A tilting camera sits in front of a robot's thin front wall. One piece has to join the wall, the camera's cradle and a protective tray. Coordinates in mm: x forward, y left from the middle plane, z up from the ground.

- Wall: front face at x = 187, 3 thick, with 4.5 holes at y = ±75, z = 47 and 85.
- Cradle: flat back at x = 200, 3.4 thick, with 4.5 holes at (y, z) = (48, 88), (48, 51) and (-48, 51).
- Tray: lies against z = 31 from below, with holes for M4 at x = 193.5, y = ±60.
- Top: takes two M4 button-head screws, 6 long, at x = 194.5, y = ±60, just ahead of the deck's edge at x = 190. They clamp nothing.
- Keep below the deck at z = 97, and within y = ±100, where a cable socket stands.
- A knock of 100 N may act at the tilt axis, x = 260, z = 69.
- Rain and spray.
- Yearly need: 25.

Everything bolts to three faces of the 13 mm gap between wall and cradle, so a solid bar fills it: 176 x 66 x 13 mm, milled from 6061 plate and left bare. Bent sheet would need nuts or inserts for the screws.

The thickness suits the threads. The M4 holes for wall and cradle go right through, so 12 mm screws hold on about 9 mm from either side. The tray's M4 threads go 9 mm up into the foot, with about 4.5 mm of metal before and behind them.

The knock acts 73 mm ahead of the wall: 100 x 73 = 7,300 N mm. Over the 54 mm from the foot to the upper wall screws that is 135 N on two M4 screws, which is little.

The top has two more M4 threads, at y = ±60. Foot and top are tapped in a jig.

The model, in FreeCAD:

```python
"""Camera mount."""

import FreeCAD as App
import Part
from FreeCAD import Vector


def both(points):
    """The points and their mirror images across the middle plane."""
    return [(x, side * y) for side in (-1, 1) for x, y in points]


def around(centre, points):
    return [(centre[0] + x, centre[1] + y) for x, y in points]


PITCH = {2: 0.4, 2.5: 0.45, 3: 0.5, 4: 0.7, 5: 0.8, 6: 1, 8: 1.25}
DECK_Z = 100
BELLY_Z = 31
SHEET = 3.04
UNDER_Z = DECK_Z - SHEET
LOBE_X = 184
TILT_AT = (260, 69)
CRADLE_X = 200
CRADLE_SCREWS = [(48, 19), (48, -18), (-48, -18)]
MOUNT_TOP_SCREWS = both([(194.5, 60)])
MOUNT_Y, MOUNT_SCREWS = 88, both([(-22, 75), (16, 75)])  # z from the tilt axis, y
TRAY_SCREWS = both([(193.5, 60)])
X, Z = Vector(1, 0, 0), Vector(0, 0, 1)


def drilled(d, depth, at, normal):
    return Part.makeCylinder(d / 2, depth, at, -normal)


def tapped(m, depth, at, normal):
    """A blind thread, with its core hole three pitches deeper."""
    thread = drilled(m, depth, at, normal)
    return thread.fuse(drilled(m - PITCH[m], depth + 3 * PITCH[m], at, normal))


def make_camera_mount():
    back, z = LOBE_X + SHEET, TILT_AT[1]
    block = Part.makeBox(CRADLE_X - back, 2 * MOUNT_Y, UNDER_Z - BELLY_Z, Vector(back, -MOUNT_Y, BELLY_Z))
    screws = [(y, z + h) for h, y in MOUNT_SCREWS] + around((0, z), CRADLE_SCREWS)
    holes = [drilled(4, CRADLE_X - back, Vector(CRADLE_X, y, h), X) for y, h in screws]
    holes += [tapped(4, 9, Vector(x, y, BELLY_Z), -Z) for x, y in TRAY_SCREWS]
    holes += [tapped(4, 9, Vector(x, y, UNDER_Z), Z) for x, y in MOUNT_TOP_SCREWS]
    return block.cut(holes).removeSplitter()


result = make_camera_mount()
Part.show(result)
```
